- The last gear of a robot's wrist bend, and also the pivot on which the wrist head hangs.
- Heights count from the wrist head's face, into the forearm.
- Wrist head: 14 mm pilot bore, 4 mm deep; six M4 threads and three 4 mm dowel holes on a 24 mm circle, dowels at 0, 120 and 240°, threads at 30, 90, 150, 210, 270 and 330°. Screws go in from the gear's side.
- A shim and a seal sleeve of 35 mm bore fill 0 to 6 mm.
- Two angular-contact bearings 35x47x7 at 6–13 and 15–22 mm, clamped from the gear's side.
- Driving pinion: 14 teeth, module 1, 20°, shift +0.3, at 21.5 to 33.5 mm, axis 39 mm away. Play 0.03 mm.
- A wheel on the pinion's shaft, 70.6 mm across, turns at 33.5 to 39.5 mm, in front of this gear's face.
- Gear room: 71 mm across, from 21 to 41 mm.
- Peak 30 N·m, reversing; tilting moment 15.7 N·m; grease.
- One per robot, 1,000 robots a year.

Gear and pivot are one piece, because a joint between them would add play just where the wrist shows it most. Centres of 39 mm give 64 teeth, with a shift of −0.3 to match the pinion. The face is 10 mm wide and lies 1 mm inside the pinion's at each end.

The journal is ground to 35.01 mm for both bearings and the sleeve. A 38.5 mm collar before the teeth clamps the inner rings.

The hub's whole end face seats on the wrist head, and a short 14 mm pilot centres it. Three dowels carry the torque: 30/0.012/3 = 830 N each, or 66 MPa in shear. They share it only if their holes agree, so these are held to a position of 0.015 mm. Six M4 screws pass through from the gear's face, with their heads sunk.

The blank is turned from 16MnCr5, drilled and hobbed, with the dowel holes left small, then case-hardened for teeth and journal. Hardening moves holes and teeth by some hundredths of a millimetre, so journal, pilot and teeth are ground after it, and so are the end face and the collar's face toward the bearings. The dowel holes are kept free of carbon, and are bored and reamed last, set up from the ground journal.

The model, in CadQuery:

```python
"""J5 output gear, about Z. The wrist head's face lies at z = 33, and +Z leads into the forearm."""

import math
import cadquery as cq

LEAD = 0.5  # lead-in chamfer of seats and shaft ends
PLAY = 0.04  # a slip fit, taken off the shaft
TIGHT = 0.01
FINE_BACKLASH = 0.03
CLEAR = {2.5: 2.7, 3: 3.4, 4: 4.5, 5: 5.5, 6: 6.6, 8: 9, 10: 11, 16: 18}
B7807_BORE, B7807_WIDTH = 35, 7
WRIST_SEAL_WIDTH = 5
MODULE, TEETH, SHIFT, GEAR_WIDTH = 1, 64, -0.3, 10
TIP = MODULE * (TEETH / 2 + 1 + SHIFT)
ROOT = TIP - 2.25 * MODULE


def polar(radius, angle):
    return radius * math.cos(math.radians(angle)), radius * math.sin(math.radians(angle))


def turned(profile):
    """The solid of an outline of (radius, z) about Z."""
    return cq.Workplane("XZ").polyline(profile).close().revolve(360, (0, 0, 0), (0, 1, 0))


def flank():
    """(radius, half angle) up one involute flank of 20 degrees."""
    pressure = math.radians(20)
    pitch = MODULE * TEETH / 2
    base = pitch * math.cos(pressure)
    half = (MODULE * (math.pi / 2 + 2 * SHIFT * math.tan(pressure)) - FINE_BACKLASH / 2) / (2 * pitch) + math.tan(pressure) - pressure
    low = max(base, ROOT)
    radii = [low + (TIP - low) * f for f in (0, 0.4, 1)]
    return [(r, math.degrees(half - math.tan(a := math.acos(base / r)) + a)) for r in radii]


def toothed(sketch):
    """Draws the outline of a spur gear with a tooth on +X."""
    (r0, foot), (r1, middle), (r2, crest) = flank()
    step = 360 / TEETH
    sketch = sketch.moveTo(*polar(r0, -foot))
    for k in range(TEETH):
        a = k * step
        sketch = (
            sketch.threePointArc(polar(r1, a - middle), polar(r2, a - crest))
            .threePointArc(polar(r2, a), polar(r2, a + crest))
            .threePointArc(polar(r1, a + middle), polar(r0, a + foot))
            .threePointArc(polar(r0, a + step / 2), polar(r0, a + step - foot))
        )
    return sketch.close()


PIVOT_FACE = -34
PIVOT_SHOULDER = 2  # between the outer rings
PIVOT_CIRCLE, PIVOT_PILOT = 24, 14
OUTER_PLANE = 66.5
J5_GEAR_Z = OUTER_PLANE - 1 - GEAR_WIDTH
J5_GEAR_TOP = J5_GEAR_Z + GEAR_WIDTH
PIVOT_SEAT = -PIVOT_FACE - 1
PIVOT_START = PIVOT_SEAT - 3.5
BEARING_END = -PIVOT_FACE + WRIST_SEAL_WIDTH + 2 * B7807_WIDTH + PIVOT_SHOULDER

# Turned blank, with 1 mm left on the gear's radius for hobbing
pilot_r = (PIVOT_PILOT - PLAY) / 2
bearing_r = (B7807_BORE + TIGHT) / 2
blank = turned([
    (0, PIVOT_START),
    (pilot_r - LEAD, PIVOT_START),
    (pilot_r, PIVOT_START + LEAD),
    (pilot_r, PIVOT_SEAT),
    (bearing_r - LEAD, PIVOT_SEAT),
    (bearing_r, PIVOT_SEAT + 1),
    (bearing_r, BEARING_END),
    (38.5 / 2, BEARING_END),
    (38.5 / 2, J5_GEAR_Z),
    (TIP + 1, J5_GEAR_Z),
    (TIP + 1, J5_GEAR_TOP - LEAD),
    (TIP - LEAD, J5_GEAR_TOP),
    (0, J5_GEAR_TOP),
])

# Hobbed rim
rim = cq.Workplane("XY", origin=(0, 0, J5_GEAR_Z)).circle(TIP + 2)
gaps = toothed(rim).extrude(GEAR_WIDTH)
body = blank.cut(gaps)

# Counterbored screw holes
body = (
    body.copyWorkplane(cq.Workplane("XY", origin=(0, 0, J5_GEAR_TOP)))
    .polarArray(PIVOT_CIRCLE / 2, 30, 360, 6)
    .cboreHole(CLEAR[4], 8, 5.5)
)

# Reamed dowel holes, 4 mm and 5 deep, over their pilot holes
dowel_hole = turned([
    (0, 0),
    (2 + LEAD, 0),
    (2, LEAD),
    (2, 5),
    (1.9, 5),
    (1.9, 6.5),
    (0, 6.5 + 1.9 * math.tan(math.radians(20))),
]).val()
dowel_holes = (
    cq.Workplane("XY", origin=(0, 0, PIVOT_SEAT))
    .polarArray(PIVOT_CIRCLE / 2, 0, 360, 3)
    .eachpoint(lambda loc: dowel_hole.moved(loc), True)
)

result = body.cut(dowel_holes)
```
